Four of these fix a linear module to a bench, two on each side of its beam; 1,200 a year.

Take the bench and the beam's flank as datums. The flank is flat from 4 to 18 mm above the bench. A slot in it, centred 10 mm up, takes M4 screws in square nuts 7 mm wide. The bench gets M4 threads wherever you want them, and the screws are driven from above.

A sensor flag sweeps past 12.5 mm out from the flank, 10 mm up, and the carriage passes 19 mm up. Beside one foot, the flag's sensor begins 11.5 mm along the beam from the foot's middle, 5 mm out from the flank and 3.3 mm up. Loads on the module try to tip it, which can lift one foot with up to 60 N. Dry indoor use.

The foot turns a side slot into a bench fixing, so it is an angle: a base 29 x 9 x 3 mm and a lug 15 mm wide, 3 mm thick and 14 mm high. It stays inside the flag's path and under the carriage.

Two M4 screws hold the lug, 8 mm apart, which leaves 1 mm between the 7 mm nuts. Two screws also keep the foot from turning. Their holes are 10 mm up, which sets the module's height.

The bench holes lie 22 mm apart, outside the lug, so a key comes straight down past the slot screws. One screw is enough; the second hole gives a choice, except beside the sensor. There the base's end lies 0.3 mm under the sensor, so a screw's head, 4 mm high, fits only at the far hole. With 60 N at a hole 3.5 mm beyond the lug, the base sees 60 x 3.5/(9 x 3²/6) = 16 MPa.

It is milled from 6061 flat bar. In bent sheet of this thickness, an outer radius of about 6 mm would take 2 of the 10 mm over which the lug sits on the flank.

The model, in build123d:

```python
"""Foot. The origin lies on the bench under the beam's flank; +y points away from the beam."""

from build123d import *

CLEAR = {3: 3.4, 4: 4.5}
SLOT_Z = 7
CHEEK_T = 3
FOOT_L, FOOT_W, FOOT_T, FOOT_HOLES, FOOT_HOLE_Y = 29, 9, 3, 22, 5
FOOT_LUG_L, FOOT_H, FOOT_PITCH = 15, 14, 8
FOOT_LIFT = 3


def facing(origin, normal, x=None):
    """A place whose z is the normal."""
    return Plane(origin, x_dir=x or ((0, 1, 0) if normal[0] else (1, 0, 0)), z_dir=normal).location


with BuildPart() as foot:
    Box(FOOT_L, FOOT_W, FOOT_T, align=(Align.CENTER, Align.MIN, Align.MIN))
    Box(FOOT_LUG_L, CHEEK_T, FOOT_H, align=(Align.CENTER, Align.MIN, Align.MIN))
    with Locations((0, FOOT_HOLE_Y, FOOT_T)), GridLocations(FOOT_HOLES, 0, 2, 1):
        Hole(CLEAR[4] / 2)
    with Locations(facing((0, 0, FOOT_LIFT + SLOT_Z), (0, 1, 0))), GridLocations(FOOT_PITCH, 0, 2, 1):
        Hole(CLEAR[4] / 2)

result = foot.part
```
